A 1.4 kg robot cleaner runs on two driven wheels of 72 mm, on hard floors and thin rugs and over 5 mm edges, and needs 100,000 tyres a year for them. Each goes on a hard rim of 61 mm, 14 wide, with a flange 63 mm across and 1.4 thick at its inner edge, and six ribs 3 wide that stand 0.8 proud and run from 1 to 9 mm off the inner edge. The drive puts up to 0.3 N m through it, and 210 N can press on it when someone steps on the robot. It is fitted by hand, without glue.

Grip and hand fitting both call for a soft, stretchy material, and TPE runs in the same presses as hard plastics. The bore is 59.4 mm for a rim of 61, a stretch of 2.7 %, so the tyre holds itself on and can still be pushed over by hand. A bevel at the outer end of the bore finishes the seat.

Stretch alone shouldn't carry the torque. Six notches fit over the rim's ribs with 0.2 of play; 0.3 N m at a radius of 31 is about 10 N, or 1.6 N a rib. A step in the bore makes room for the rim's flange.

The tyre is moulded 70.6 mm across and 5.6 thick. Stretched over the rim it thins by only 0.1 and grows to the wheel's 72, with about 5.5 mm of rubber over the rim. Moulded at the full 72 it would grow to about 73.4, which is 1.4 too much. Forty grooves, about 1.1 deep and 2.2 wide, run across the tread, so there is always an edge close by to bite on a rug or a step. They are drafted along the axle, so the tyre leaves the mould without slides.

The part in CadQuery (millimetres):

```python
"""Tyre. Its outer face lies on z = 0, its inner edge on z = -14."""

import cadquery as cq

WALL = 2
DRAFT = 1
RIB_DRAFT = 0.6
WHEEL_D = 72  # with the tyre on its rim
TYRE_GROWTH = 1.4  # the stretch over the rim adds this to the tread's diameter
RIM_D = 61
TYRE_W = 14
SPOKES, LUGS, TYRE_STRETCH = 6, 40, 0.8


def tyre_keys(by=0):
    """Ribs on the rim that drive the tyre."""
    return (
        cq.Workplane("XY")
        .workplane(offset=1 - TYRE_W)
        .polarArray(RIM_D / 2 - 0.2, 0, 360, SPOKES)
        .rect(2 + 2 * by, 3 + 2 * by)
        .extrude(by - 5 - (1 - TYRE_W), taper=DRAFT)
    )


r, rim = (WHEEL_D - TYRE_GROWTH) / 2, RIM_D / 2  # r as moulded
tyre = (
    cq.Workplane("XZ")
    .polyline([
        (rim - 0.15, 0),
        (r - 3.2, 0),
        (r - 2.9, -0.6),
        (r - 2.5, -0.6),
        (r - 2.2, -0.2),
        (r - 0.2, -0.5),
        (r, -TYRE_W),
        (rim + 1.25, -TYRE_W),
        (rim + 1.25, 1.5 - TYRE_W),
        (rim - TYRE_STRETCH, 1.5 - TYRE_W),
        (rim - TYRE_STRETCH - 0.15, -WALL),
    ])
    .close()
    .revolve(360, (0, 0, 0), (0, 1, 0))
)
tyre = tyre.cut(tyre_keys(0.2))

groove = (
    cq.Workplane("XY")
    .polyline([(r - 1.3, -0.8), (r + 1, -1.5), (r + 1, 1.5), (r - 1.3, 0.8)])
    .close()
    .extrude(-TYRE_W, taper=RIB_DRAFT)
)
grooves = (
    cq.Workplane("XY")
    .polarArray(0, 180 / LUGS, 360, LUGS)
    .eachpoint(lambda loc: groove.val().moved(loc))
)
tyre = tyre.cut(grooves)

result = tyre
```
